In the outer wing of a drone, 1,400 mm from the centreline, a rib must keep the section's shape and pass about 75 N of air load into the spar in a 3 g gust. Measured from the middle of the 3 mm spar web on the chord plane, it reaches from a leading-edge strip 52 mm ahead to the web in front of the aileron, 83 mm behind; the skins' insides lie 19 mm above and 8.6 mm below at the spar, caps of 12 x 2 mm lie 0.4 mm inside them there, and stringers 1.5 mm thick cross 26 mm ahead and 45 mm behind. Spar web and stringers are already in place, slotted from their upper edges to mid-height; a 2.2 mm cable passes 25 mm behind the spar, and 200 ribs are needed a year.

Everything that crosses this rib is slotted from above, so all the rib's slots open downward and it drops on in one movement. It is a flat profile with an aerofoil edge: birch plywood, 2 mm thick, cut by laser.

The slots are 3.2 mm wide for the spar web and 1.8 mm for the stringers, each to mid-height. The top and bottom edges are notched 12.2 mm wide so that the spar caps run through unbroken. That leaves about 11 mm of height above the spar's slot, the weakest place. Its shear is 75 N / (11 × 2 mm²) at most, about 3 MPa. Bending asks more: about half the load acts on each side of the spar, some 40 mm from it, and this 1.5 N m alone would put 1,500 / (2 × 11² / 6), about 37 MPa, into that height, close to what birch plywood bears. The skins take it instead, 27.6 mm apart: 1,500 / 27.6 is 54 N in each, or 3.4 MPa in a strip 20 mm wide and 0.8 mm thick. So thicker plywood would only add mass, but the rib's edges must be glued to both skins all along.

An 18 x 8 mm opening centred 25 mm behind the spar passes the cable with room to thread it. The outline stops 0.9 mm inside the wing's surface, for 0.8 mm of skin and 0.1 mm of glue.

The part in build123d (millimetres):

```python
"""Servo rib. x points forward along the chord plane, y = 0, and y up; the middle of the spar web's thickness is at x = 10."""

import math
from build123d import *

BOND = 0.1
SKIN = 0.8
PLY = 3
RIB = 2
SEAM = 0.4  # gap at a hatch or field joint
ROOT, TIP = 77, 2002.5
WING_PLAN = [  # x, leading edge, trailing edge
    (60, 196, -336), (100, 188, -303), (150, 178, -270), (200, 167, -243), (260, 151, -218), (325, 139, -198), (390, 131, -185),
    (460, 126.5, -177), (650, 115, -168), (1250, 78.5, -140), (1800, 45, -114), (1850, 40, -111.5), (1885, 30, -110), (1915, 13, -109),
    (1945, -12, -108), (1970, -42, -107), (1990, -73, -106), (TIP, -97, -105)]
SPAR_Y, SPAR_END = 10, 1800  # the spar lies where the wing is thickest
ROOT_THICK, END_THICK, UPPER_SHARE = 55, 21.5, 0.68
AILERON = (1000, -97, 2.2, 1.6, 750, 1, 4.1)  # hinge x, y, z, sweep, length, end gap, slope of its flat underside
CAP_W, CAP_T, ROOT_PLATE = 12, 2, 4
JOINER = (35, 31, 1000)
REAR_JOINER = (16, 13, 470)
END_FLOAT = 3
WING_RIBS = (117, REAR_JOINER[2] / 2 + END_FLOAT + RIB / 2, JOINER[2] / 2 + END_FLOAT + PLY / 2, 990, 1400, 1765)
CAP_GAPS = (0.95, 0.25)
STRINGER, NOSE_STRIP, STRIP_RISE = 1.5, (6, 4), 0.3  # thickness; width and thickness; the wing's strip lies so far above the seam
OUTER_NOSE_LINE = (75, -1.6)
TIP_LINE = (-55, 0.8)
FLAP_WEB = 10


def smooth(rows, x):
    """The row at x, on curves through the given rows that never overshoot them."""
    k = max(0, min(len(rows) - 2, sum(r[0] <= x for r in rows) - 1))
    step = lambda i: rows[i + 1][0] - rows[i][0]
    t, out = (x - rows[k][0]) / step(k), []
    for c in range(1, len(rows[0])):
        rate = lambda i: (rows[i + 1][c] - rows[i][c]) / step(i)

        def slope(i):
            if i in (0, len(rows) - 1):
                return rate(min(i, len(rows) - 2))
            a, b = 2 * step(i) + step(i - 1), step(i) + 2 * step(i - 1)
            return (a + b) / (a / rate(i - 1) + b / rate(i)) if rate(i - 1) * rate(i) > 0 else 0

        out.append((1 - t) ** 2 * ((1 + 2 * t) * rows[k][c] + t * step(k) * slope(k)) + t * t * ((3 - 2 * t) * rows[k + 1][c] + (t - 1) * step(k) * slope(k + 1)))
    return out


def steps(a, b, count):
    return [a + (b - a) * k / count for k in range(count + 1)]


def border(inside, a, b):
    """Where inside() stops being true on the way from a to b."""
    for _ in range(30):
        a, b = ((a + b) / 2, b) if inside((a + b) / 2) else (a, (a + b) / 2)
    return b


def lines(*points):
    return [Edge.make_line(a, b) for a, b in zip(points, points[1:])]


def wing_row(x):
    """Leading edge, crest, trailing edge, height and depth of the wing at x."""
    lead, trail = smooth(WING_PLAN, x)
    thick, crest = ROOT_THICK + (END_THICK - ROOT_THICK) * (x - ROOT) / (SPAR_END - ROOT), SPAR_Y
    end_lead, end_trail = smooth(WING_PLAN, SPAR_END)
    if x > SPAR_END:
        out = (x - SPAR_END) / (TIP - SPAR_END)
        share = (end_lead - SPAR_Y) / (end_lead - end_trail) + 0.15 * out
        crest, thick = lead - share * (lead - trail), thick + (4.8 - thick) * out ** 3
    return lead, crest, trail, thick * UPPER_SHARE, thick * (1 - UPPER_SHARE)


def nose(c, share):
    """Height of the nose over its greatest, at c of the way from crest to leading edge. The flatter side is fuller, so that its radius comes nearer to the other's."""
    return math.sqrt(max(1 - c * c, 0)) * (1 + 3.3 * max(0.5 - share, 0) * c ** 4)


def foil_z(row, x, y, side, inset=0):
    """The aerofoil: a round nose and crest, and a straight run to the trailing edge."""
    lead, crest, trail, up, down = row(x)
    h = up if side > 0 else down
    if y >= crest:
        return side * (h - inset) * nose((y - crest) / (lead - inset - crest), h / (up + down))
    s = (crest - y) / (crest - trail - min(inset, SKIN))
    return side * (SKIN - inset + (h - SKIN) * (1 - s * s / 0.64 if s < 0.4 else 1.25 * (1 - s)))


def foil_curve(row, x, side, inset=0, rim=0, end=None):
    """One side of the section at x, from the leading edge to the trailing edge or to end."""
    lead, crest, trail, up, down = row(x)
    sweep, points = (row(x + 0.1)[0] - row(x - 0.1)[0]) / 0.2, []
    long, high = lead - SKIN * math.hypot(1, sweep) - crest, foil_z(row, x, crest, side, SKIN)
    inner = lambda a: Vector(x, crest + long * math.cos(a), math.copysign(1, a) * high * nose(math.cos(a), (up if side > 0 else down) / (up + down)))
    for a in (0, 0.07, 0.16, 0.28, 0.42, 0.58, 0.75, 0.94, 1.14, 1.35, math.pi / 2):  # the wall keeps its thickness round the nose
        out = (inner(a + 0.01) - inner(a - 0.01)).cross(Vector(side, 0, 0)).normalized()
        points.append(inner(a) + out * (SKIN - inset) * math.hypot(1, sweep * math.cos(a) * out.Y))
    points += [Vector(x, y, foil_z(row, x, y, side, inset)) for y in steps(crest, trail + min(inset, SKIN) if end is None else end, 8)[1:]]
    points[0].Z = side * rim
    run = [0, *(sum((b - a).length for a, b in zip(points[:k], points[1:k + 1])) for k in range(1, len(points)))]
    return Edge.make_spline(points, parameters=[r / run[-1] for r in run])


def foil_wire(row, x, inset, end=None):
    up, down = (foil_curve(row, x, side, inset, end=end) for side in (1, -1))
    return Wire([up, *lines(up @ 1, down @ 1), down])


def window(w, h, r, place=Pos()):
    return place * Face(Wire.make_rect(w, h).fillet_2d(r, Wire.make_rect(w, h).vertices()))


LINING = SKIN + BOND
SPAR_START = ROOT + SEAM + ROOT_PLATE + BOND
UPRIGHT = Plane((0, 0, 0), (0, 1, 0), (1, 0, 0)).location  # a rib's x lies along the chord


def cap_z(x, side):
    """The middle of a spar cap, which lies under the skin's crest."""
    gap = CAP_GAPS[0] + (CAP_GAPS[1] - CAP_GAPS[0]) * (x - SPAR_START) / (SPAR_END - SPAR_START)
    return side * (wing_row(x)[3 if side > 0 else 4] - SKIN - gap - CAP_T / 2)


def web_middle(x):
    return (cap_z(x, 1) + cap_z(x, -1)) / 2


def cap_room(x):
    return [window(CAP_W + 2 * BOND, 10, 0.1, Pos(SPAR_Y, cap_z(x, s) + s * (5 - CAP_T / 2 - BOND))) for s in (1, -1)]


def lap(at, z, thick, side):
    """The slot of a half lap, which opens upward (side 1) or downward from the height z."""
    return window(thick + 2 * BOND, 40, 0.1, Pos(at, z + side * 20))


def foil_middle(x, y):
    return (foil_z(wing_row, x, y, 1) + foil_z(wing_row, x, y, -1)) / 2


def line_y(line, x):
    return line[0] + x * math.tan(math.radians(line[1]))


def stringer_lap(x, y):
    return lap(y, foil_middle(x, y), STRINGER + BOND, -1)


def web_y(flap, x, offset):
    """The y of the line that runs offset ahead of a hinge."""
    return flap[1] + (x - flap[0]) * math.tan(math.radians(flap[3])) + offset / math.cos(math.radians(flap[3]))


def strip_edges(row, x):
    """The y of the nose strip's front and rear edge at x; its corners lie against both skins."""
    lead, crest, _, up, down = row(x)
    slant = math.hypot(1, (row(x + 0.1)[0] - row(x - 0.1)[0]) / 0.2)
    reach = border(lambda c: (down - SKIN) * nose(c, down / (up + down)) > NOSE_STRIP[1] / 2 - STRIP_RISE * (up > down), 0, 1)
    front = crest + (lead - SKIN * slant - crest) * reach - BOND * slant
    return front, front - NOSE_STRIP[0] * slant


def rib(row, x, end, holes, thick=RIB, front=None):
    """From end to front, or to the nose strip."""
    outer = x + thick / 2
    with BuildPart() as piece:
        with BuildSketch():
            add(Face(UPRIGHT.inverse() * Pos(-outer) * foil_wire(row, outer, LINING, end)))
            with Locations((front or strip_edges(row, outer)[1] - 2 * BOND, 0)):
                Rectangle(300, 100, align=(Align.MIN, Align.CENTER), mode=Mode.SUBTRACT)
            add(holes, mode=Mode.SUBTRACT)
        extrude(amount=thick / 2, both=True)
    return piece.part


def outer_laps(x, *behind_spar):
    return [stringer_lap(x, line_y(line, x)) for line in (OUTER_NOSE_LINE, *behind_spar)]


x = WING_RIBS[4]
holes = outer_laps(WING_RIBS[4], TIP_LINE)

spar = [*cap_room(x), lap(SPAR_Y, web_middle(x), PLY, -1)]

result = rib(wing_row, x, web_y(AILERON, x + RIB / 2, FLAP_WEB + PLY + BOND), [*spar, window(18, 8, 3.9, Pos(-15, web_middle(x) - 0.4)), *holes])
```
